A cargo drone stands on four of these, each leaning 18° outward from a socket under the body down to a skid. Measured along the leg from the socket's floor, the socket is an 18.2 mm bore 38 mm deep with an M3 cross bolt at 28 mm; the skid fitting is an 18.3 mm bore with its mouth at 289 mm, an M3 cross bolt at 302.7 mm and its floor at 326 mm, and the skid's axis lies at 336.7 mm. Both bolts run fore and aft; a hard landing pushes up with 294 N at the skid, or 590 N if one skid takes it all, which should not bend the leg, and 240 are needed a year.

The leg bends most at the socket's mouth. The skid lies 299 mm further along, so the lever is 299 × sin 18° = 92 mm.

An 18 × 1 mm tube fits both bores and has a section modulus of 215 mm³. The level landing gives 27 Nm and 126 MPa. With everything on one skid it is 253 MPa. That is too close to the 276 MPa yield of 6061, so I choose 7075-T6, which yields at about 500 MPa.

The tube is sawn to 326 mm and bears on both floors, so the bolts only keep it from turning or pulling out. Their 3.4 mm holes, at 28 and 302.7 mm, run fore and aft. The leg bends sideways, which puts the holes on the neutral axis.

CAD program (build123d, mm):

```python
"""Leg."""

import math
from build123d import *

WAIST = 393
CLEAR = {3: 3.4, 4: 4.5}
BAY = 85
FLOOR_T = 2
FLOOR = WAIST - BAY / 2
UNDER = FLOOR - FLOOR_T
SPLAY = 18
TUBE_D = 18
TUBE_WALL = 1
LEG_L = 326
SKID_Z = 15
LEG_REACH = (UNDER - SKID_Z) / math.cos(math.radians(SPLAY))
LEG_SEAT = 14
LEG_BOLT = 42
TEE_BOLT = 34
TO_TAIL = Plane.YZ.location
DOWN = (Align.CENTER, Align.CENTER, Align.MAX)
LEG_HOLES = (LEG_BOLT - LEG_SEAT, LEG_REACH - TEE_BOLT - LEG_SEAT)
length = LEG_L
holes = LEG_HOLES

with BuildPart() as tube:
    Cylinder(TUBE_D / 2, length, align=DOWN)
    Hole(TUBE_D / 2 - TUBE_WALL)
    with Locations(*[Pos(0, 0, -at) * TO_TAIL for at in holes]):
        Hole(CLEAR[3] / 2)

result = tube.part
```
